Design the arm that carries a scrubber's squeegee, 200 a year. It hinges at its front, is lifted by a rope, and lets the squeegee go if that snags.

All sizes count from the hinge axis. The hinge is a 10 mm pin in two flanged bushes, 12 mm outside with 1 mm flanges, between cheeks 75 mm apart. The squeegee's flat top lies 18 mm above the axis. It is held by two hand knobs with M8 studs, 247 mm behind and 101 mm to each side. Water is sucked up through an oblong port of 34 × 22 mm, 252 mm behind, into a 38 mm hose. The rope's M6 eye bolt sits 160 mm behind.

The squeegee weighs up to 9 kg, centred at the port. It must come free to the rear. Everything is wet with cleaner.

Constant wet with cleaner decides the material: stainless 304, powder coated. One 4 mm sheet, laser cut and bent, makes hinge and platform together.

At the front, two sides fold down to a channel 72 mm wide, which with the bush flanges leaves 1 mm of play. Behind it, the plate widens to 264 mm to reach both knobs.

The neck behind the channel is narrowest, 54 mm. Lifted by the rope, 90 N at 252 mm needs 142 N at 160 mm and leaves 52 N at the hinge. At the neck, 70 mm back, that is 3.6 N m and 25 MPa.

The knobs sit in 9 mm slots open to the rear. A snagged squeegee slides about 25 mm and is free. The port repeats the squeegee's 34 × 22 mm, so the faces close all round it; a hose neck is welded over it. The bush seats are reamed in line after welding.

The model, in FreeCAD:

```python
"""Carrier. x: to the left, y: rearward, z: up; the hinge axis lies along x at y = 1185, z = 50."""

import math

import FreeCAD as App
import Part
from FreeCAD import Vector

ARM_W = 72
LIFT_Y = 1185
LIFT_Z = 50
ROPE_Y = 1345
BEAM_Y = 1437
BEAM_R = 1050
BEAM_Z1 = 68
KNOB_ANGLE = 5.5
CARRIER_T = 4
CARRIER_HALF = 132
SIDES = (1, -1)  # left, right


def outline(*corners):
    """A face through the corners (u, v), or (u, v, radius) where one is rounded."""
    points = [Vector(c[0], c[1], 0) for c in corners]
    arcs, ends = [], []
    for i, (p, c) in enumerate(zip(points, corners)):
        if len(c) < 3:
            ends.append((p, p))
            arcs.append(None)
            continue
        radius = c[2]
        back = (points[i - 1] - p).normalize()
        ahead = (points[(i + 1) % len(points)] - p).normalize()
        half = back.getAngle(ahead) / 2
        reach = radius / math.tan(half)
        start, end = p + back * reach, p + ahead * reach
        middle = p + (back + ahead).normalize() * (radius / math.sin(half) - radius)
        ends.append((start, end))
        arcs.append(Part.Arc(start, middle, end).toShape())
    edges = []
    for i, arc in enumerate(arcs):
        if arc:
            edges.append(arc)
        edges.append(Part.LineSegment(ends[i][1], ends[(i + 1) % len(ends)][0]).toShape())
    return Part.Face(Part.Wire(edges))


def both_sides(half):
    """The corners of a left half, followed by their mirror images."""
    return [*half, *[(-c[0], *c[1:]) for c in half[::-1] if c[0]]]


def prism(face, start, end):
    """Extrudes a face in the XY plane from z = start to z = end."""
    return face.translated(Vector(0, 0, start)).extrude(Vector(0, 0, end - start))


def channel(width, web, tip, t, r):
    """A U section, symmetric about u = 0, from the outer face of its web at v = web to its tips at v = tip."""
    outer = both_sides([(width / 2, tip), (width / 2, web, r + t)])
    inner = both_sides([(width / 2 - t, tip), (width / 2 - t, web - t, r)])
    return outline(*outer, *inner[::-1])


def on_beam(angle, z, out=0):
    """A point on the squeegee's arc."""
    a = math.radians(angle)
    return Vector((BEAM_R + out) * math.sin(a), BEAM_Y - BEAM_R + (BEAM_R + out) * math.cos(a), z)


CARRIER_TOP = BEAM_Z1 + CARRIER_T
KNOBS = [on_beam(s * KNOB_ANGLE, CARRIER_TOP) for s in SIDES]


def oblong(d, a, b):
    """A slot face, d wide, whose round ends are centred on the points (x, y) a and b."""
    a, b = Vector(*a, 0), Vector(*b, 0)
    way = (b - a).normalize() * (d / 2)
    side = Vector(-way.y, way.x, 0)
    return Part.Face(Part.Wire([
        Part.LineSegment(a - side, b - side).toShape(),
        Part.Arc(b - side, b + way, b + side).toShape(),
        Part.LineSegment(b + side, a + side).toShape(),
        Part.Arc(a + side, a - way, a - side).toShape(),
    ]))


PORT_L = 34
PORT_W = 22


def suction_port():
    """The same in beam and carrier, so that their faces close all round it."""
    u = (PORT_L - PORT_W) / 2
    return oblong(PORT_W, (-u, BEAM_Y), (u, BEAM_Y))


t, r, top = CARRIER_T, 5, CARRIER_TOP
neck = ARM_W / 2 - t - r
plate = prism(outline(*both_sides([
    (neck, LIFT_Y - 14),
    (neck, LIFT_Y + 70),
    (CARRIER_HALF, 1400, 30),
    (CARRIER_HALF, BEAM_Y + 12, 8),
    (60, BEAM_Y + 12, 20),
    (30, BEAM_Y + 29, 20),
])), BEAM_Z1, top)

section = channel(ARM_W, top, LIFT_Z - 14, t, r)
section.rotate(Vector(0, 0, 0), Vector(1, 0, 0), 90)
section.translate(Vector(0, LIFT_Y - 14, 0))
arm = section.extrude(Vector(0, 74, 0))

carrier = plate.fuse(arm).removeSplitter()

cuts = [Part.makeCylinder(6, ARM_W + 2, Vector(-ARM_W / 2 - 1, LIFT_Y, LIFT_Z), Vector(1, 0, 0))]
for knob in KNOBS:  # open to the rear: a squeegee that snags pulls out of them
    cuts.append(prism(oblong(9, (knob.x, knob.y), (knob.x, knob.y + 30)), top - 12, top + 1))
cuts.append(Part.makeCylinder(6.6 / 2, 13, Vector(0, ROPE_Y, top - 12)))
cuts.append(prism(suction_port(), BEAM_Z1 - 1, top + 1))

result = carrier.cut(cuts).removeSplitter()
Part.show(result)
```
